This part closes the foot of a guide robot's body, 62 mm above the floor. Datum: floor under the drive axle, -y ahead.

- Top face at z 62. It hangs from eight pillars, 19 mm thick with M6 threads, at (±112, -293), (±232, -232), (±232, 240), (±112, 325).
- Shells stand on it, with M5 threads at (±70, -328), (±204, -281), (±77, 364), (±218, 300) and M4 at (±322, ±176).
- A rubber contact edge follows its rim: sides at x ±339.5, bow of radius 441 to y -355, stern of radius 388 to y 393, corners of radius 60.
- A 2 mm steel band under the rim backs that edge and becomes one piece with this part.
- Tyres reach x ±310 and, when sunk, from y -149 to 165 at this height.
- Castors sweep a radius of 88 about (0, -235) and (0, 270).
- Contact force at the rim: 250 N.
- 12 a year.

The steel band has to become one piece with the ring, so I weld it, and that settles mild steel. Everything else lies in one plane: a laser-cut 3.04 mm sheet gives the rim, the ears and all the holes in one cut.

The rim is 26 mm wide ahead and behind, enough to take the shells' screws. Along the sides I cut it to 21 mm. That leaves 8.5 mm beside the tyres, where 26 mm would leave 3.5. Round each swivel I clear a radius of 97 mm, 9 mm more than the castor sweeps. This trims the bow to 23 mm on the centre line.

Ears 24 mm wide reach in from the rim to the eight pillars. The longest free stretch lies along each side, 472 mm between pillars. There 250 N bends the 21 mm rim with at most 250 × 0.472 / 4 = 29.5 N m, or about 130 MPa, which mild steel bears. Small round lobes widen the narrow sides at the four M4 screws.

The model, in CadQuery:

```python
"""Skirt ring. Its underside is drawn on z = 0, which lies 58.96 above the floor; x and y are the robot's own."""

import math
import cadquery as cq

SKIRT_ARCS = ((354, 440), (392, 387))  # the skirt's bow ahead and behind: its distance from the axle, its radius
SIDE_X = 335  # the flat sides, on which the side panels lie
SHEET = 3.04
FRONT_CASTOR_Y = -235
PILLAR_SPOTS = ((112, -293), (232, -232), (232, 240), (112, 325))
RING_W = 26
RING_X = 339.5
RING_SIDE = 21
RING_CORNER = 60
CASTOR_ROOM = 97  # kept free in the skirt round each swivel; the wheel sweeps 88
RIB_SCREW = 20
FOOT_ANGLES = (-36, -12, 12, 36)
BLOCK_SCREW = 13
BLOCK_Y = 176
CLEAR = {3: 3.4, 4: 4.5, 5: 5.5, 6: 6.6, 8: 9}


def polar(angle, r):
    a = math.radians(angle)
    return r * math.sin(a), -r * math.cos(a)


def skirt(angle):
    length, radius = SKIRT_ARCS[abs(angle) > 90]
    a, centre = math.radians(angle), radius - length
    return math.sqrt(radius**2 - (centre * math.sin(a)) ** 2) - centre * abs(math.cos(a))


def pairs(spots):
    """Each spot and its twin on the other side."""
    return [(side * spot[0], *spot[1:]) for spot in spots for side in (1, -1)]


def whole(point):
    return (round(point[0]), round(point[1]))


PILLARS = pairs(PILLAR_SPOTS)
FOOT_SCREWS = [[whole(polar(middle + a, skirt(middle - abs(a)) - RIB_SCREW)) for a in FOOT_ANGLES] for middle in (0, 180)]
BLOCK_SCREWS = pairs([(SIDE_X - BLOCK_SCREW, -BLOCK_Y), (SIDE_X - BLOCK_SCREW, BLOCK_Y)])


def skirt_plate(inside=0, side=None):
    """A plate with the outline of the skirt ring, drawn in by so much."""
    x = RING_X - (inside if side is None else side)
    ends = [way * (length - radius + math.sqrt((radius + 1 - inside) ** 2 - x**2)) for way, (length, radius) in zip((-1, 1), SKIRT_ARCS)]
    front, rear = [way * (length + 1 - inside) for way, (length, _) in zip((-1, 1), SKIRT_ARCS)]
    return (
        cq.Workplane("XY")
        .moveTo(-x, ends[0])
        .threePointArc((0, front), (x, ends[0]))
        .lineTo(x, ends[1])
        .threePointArc((0, rear), (-x, ends[1]))
        .close()
        .extrude(SHEET)
        .edges("|Z")
        .fillet(RING_CORNER - inside)
    )


ring = skirt_plate().cut(skirt_plate(RING_W, RING_SIDE))

for x, y in PILLARS:  # ears for the pillars
    angle = math.degrees(math.atan2(x, -y))
    edge_x, edge_y = polar(angle, skirt(angle) - RING_W / 2 - 2)
    reach = math.hypot(x - edge_x, y - edge_y)
    ear = (
        cq.Workplane("XY")
        .center((edge_x + x) / 2, (edge_y + y) / 2)
        .slot2D(reach + RING_W - 2, RING_W - 2, math.degrees(math.atan2(y - edge_y, x - edge_x)))
        .extrude(SHEET)
    )
    ring = ring.union(ear)

ring = ring.union(cq.Workplane("XY").pushPoints(BLOCK_SCREWS).circle(8).extrude(SHEET))
ring = ring.cut(cq.Workplane("XY").center(0, FRONT_CASTOR_Y).circle(CASTOR_ROOM).extrude(SHEET))

for spots, d in ((PILLARS, 6), (FOOT_SCREWS[0] + FOOT_SCREWS[1], 5), (BLOCK_SCREWS, 4)):
    ring = ring.cut(cq.Workplane("XY").pushPoints(spots).circle(CLEAR[d] / 2).extrude(SHEET))

result = ring
```
